A delivery robot's hub motor hangs on a fixed axle that lies in a groove under an aluminium block. This part holds the axle up in the groove. Heights are from the axle's centre.

- Axle: 17 mm diameter, with flats above and below, 15 mm apart. The upper flat seats in the groove.
- Block: 40 mm long along the axle; its underside is 2 mm below the centre.
- Four M5 threads, 14 mm deep, open in the underside, 14 mm to each side of the axle and 10 mm to each side of the block's middle.
- Motor torque of up to 20 N m, in both directions, must not rock the axle.
- It is fitted and removed from below, through an opening 48 mm across the axle and 64 mm along it.
- Dry indoor use.
- 4,000 a year.

The axle must not rock on its flat. A 17 mm axle with flats 15 mm apart has a flat 8 mm wide, so 20 N m needs at least 20 / 0.004 = 5 kN of clamping. Four M5 screws at 4 N m give about 16 kN, three times that.

This force sizes the plate. Each pair of screws pulls with 8 kN, 10 mm outside the flat's edge. On a section 39 × 8 mm that makes 192 MPa, which S355 carries. At 6 mm it would be about 340 MPa, close to yield.

The part is a plain laser-cut rectangle, 44 × 39 mm with 4 mm corners, and is zinc plated. It passes the opening with 2 mm to spare at each end. Its 5.8 mm holes let it settle on the axle. The lower flat lies 5.5 mm below the block, so the plate never touches the block and all the force reaches the axle.

CAD program (build123d, mm):

```python
"""Axle clamp. z = 0 is its underside, 15.5 below the axle's centre; y runs along the axle."""

from build123d import *

CLEAR = {3: 3.4, 4: 4.5, 5: 5.5, 6: 6.6, 8: 9}  # ISO 273 medium
SIDES = (1, -1)


def paired(*points):
    """Each point on the left, followed by its mirror image on the right."""
    return [(x, side * y) for x, y in points for side in SIDES]


CARRIER_W = 40
CLAMP_L, CLAMP_T, CLAMP_HOLES = 44, 8, paired((14, 10), (-14, 10))  # four M5 at 4 N m: 16 kN on the axle, 192 MPa in the clamp


def punch(points, d):
    """Round holes in the open sketch."""
    with Locations(*points):
        Circle(d / 2, mode=Mode.SUBTRACT)


with BuildPart() as clamp:
    with BuildSketch():
        RectangleRounded(CLAMP_L, CARRIER_W - 1, 4)
        punch(CLAMP_HOLES, CLEAR[5] + 0.3)
    extrude(amount=CLAMP_T)

result = clamp.part
```
